Shops sell this spectacle frame with a clear, unpowered left lens, which an optician later swaps for a prescription one. It sits in a steel rim curved to a 130 mm radius, whose groove is 1.1 mm wide and 0.4 mm deep with square lips. Going up from the temple side, the groove's floor follows tangent arcs: 70 degrees at 19.2 mm radius, 50 at 34.2, 45 at 17.3, 125 at 25.9, 40 at 21.3 and 30 at 33.3. A screw closes the rim round the lens, which must stop it before its ends meet. In a test, 5 N pushes on the lens's middle from the front. Edging machines cut a 120 degree bevel. The whole pair of glasses may weigh 18 g, so the lens should be light. The need is 20,000 a year, with as many mirrored for the right eye.

Acrylic is clear, cheap and light: at 1.5 mm thick the lens weighs about 3.3 g. It is a shell with a mid-surface radius of 130 mm, so its edge follows the rim all the way round and needs no forcing.

One round blank is injection moulded for both eyes, then edged to the left or right outline. Edging also removes the gate. The 120 degree bevel takes up the whole edge. Its flanks bear on the groove's two lips, which hold the lens fore and aft, and its crest, blunted by 0.05 mm, stays 0.1 mm off the groove's floor. I edge the lens 0.03 mm full, so that the screw draws the rim into tension on it. The outline is slightly out of round, 50.2 by 47.5 mm, which keeps the lens from turning.

CAD program (CadQuery, mm):

```python
"""Left lens."""

from itertools import accumulate, pairwise
from math import acos, cos, degrees, radians, sin, tan
import cadquery as cq

LENS_WIDTH = 50.4
SPLIT, SPLIT_ANGLE = (24.7, 7.9), 13  # where the rim opens, and the way its edge faces there
LENS_ARCS = [(57, 19.2), (50, None), (45, 17.3), (125, 25.9), (40, 21.3), (30, None), (13, 19.2)]  # degrees, radius; None closes the outline
LENS_THICK, LENS_CURVE = 1.5, 130  # base 4 demo lens; the rim is curved to it
LENS_CROWN = 2.3  # middle of the lens ahead of its edge
BEVEL, BEVEL_BLUNT = 120, 0.05  # the usual optician's bevel; it bears on both lips of the groove and clears its floor
LENS_GRIP = 0.03  # it is edged this much full, which the screw draws up as tension in the rim
RIM_FACE = 0.9
RIM_DEPTH = 2.1
GROOVE_DEPTH = 0.4
RIM_WALL = RIM_FACE - GROOVE_DEPTH
GROOVE_WIDTH = RIM_DEPTH - 2 * RIM_WALL  # a U in place of the usual V, which the bender does not take in steel
LENS_FULL = LENS_GRIP - GROOVE_DEPTH + GROOVE_WIDTH / 2 / tan(radians(BEVEL / 2))  # the bevel's crest from the groove's floor, negative as it stops short of it


def lens_arcs():
    """The lens edge as tangent arcs, from the split over the top: centre, radius, first angle, degrees."""
    angles = list(accumulate((turn for turn, _ in LENS_ARCS), initial=SPLIT_ANGLE))
    normals = [cq.Vector(cos(radians(a)), sin(radians(a))) for a in angles]
    chords = [(b - a, r) for (a, b), (_, r) in zip(pairwise(normals), LENS_ARCS)]
    gap = sum((chord * r for chord, r in chords if r), cq.Vector())
    brow, side = (chord for chord, r in chords if not r)
    closing = iter((gap.cross(side).z / side.cross(brow).z, gap.cross(brow).z / brow.cross(side).z))
    at, arcs = cq.Vector(SPLIT), []
    for (turn, r), angle, normal, (chord, _) in zip(LENS_ARCS, angles, normals, chords):
        r = r or next(closing)
        arcs.append((at - normal * r, r, angle, turn))
        at += chord * r
    return arcs


def on_edge(angle):
    """The place on the lens edge that faces this way: x out of the lens, y to the wearer, z along the edge.
    The outline is cast on the lens's sphere from its far pole, so that its arcs stay arcs, and tangent."""
    centre, r, *_ = [arc for arc in lens_arcs() if arc[2] <= angle][-1]
    c, s = cos(radians(angle)), sin(radians(angle))
    pole = cq.Vector(0, 2 * LENS_CURVE - LENS_CROWN, 0)
    ray = (cq.Vector(centre.x + r * c, 0, centre.y + r * s) - pole).normalized()
    x, z = (v - ray * (2 * v.dot(ray)) for v in (cq.Vector(c, 0, s), cq.Vector(-s, 0, c)))
    slope = degrees(acos(1 - LENS_CROWN / LENS_CURVE))
    return cq.Plane(pole - ray * (2 * LENS_CURVE * ray.y), x, z).rotated((0, 0, -slope))


def edge_arc(angle, turn):
    return cq.Edge.makeThreePointArc(*(on_edge(angle + turn * part).origin for part in (0, 0.5, 1)))


def round_the_edge(section):
    path = cq.Wire.assembleEdges([edge_arc(angle, turn) for *_, angle, turn in lens_arcs()])
    return (
        cq.Workplane(on_edge(SPLIT_ANGLE))
        .center(LENS_FULL, 0)
        .polyline(section)
        .close()
        .sweep(path, transition="transformed")
    )


def vee(half):
    """The section of the bevel, to this distance before and behind the crest, with the crest blunted."""
    flank = tan(radians(BEVEL / 2))
    return [
        (-half / flank, -half),
        (-BEVEL_BLUNT, -BEVEL_BLUNT * flank),
        (-BEVEL_BLUNT, BEVEL_BLUNT * flank),
        (-half / flank, half),
    ]


def lens_blank():
    middle = cq.Workplane("XY", origin=(0, LENS_CURVE - LENS_CROWN, 0))
    return (
        cq.Workplane("XZ")
        .circle(LENS_WIDTH / 2 + 2)
        .extrude(LENS_WIDTH / 2, both=True)
        .intersect(middle.sphere(LENS_CURVE + LENS_THICK / 2))
        .cut(middle.sphere(LENS_CURVE - LENS_THICK / 2))
    )


outside = 4 * LENS_THICK - BEVEL_BLUNT
waste = [*vee(2 * LENS_THICK), (outside, 2 * LENS_THICK), (outside, -2 * LENS_THICK)]
lens = lens_blank().cut(round_the_edge(waste))

result = lens
```
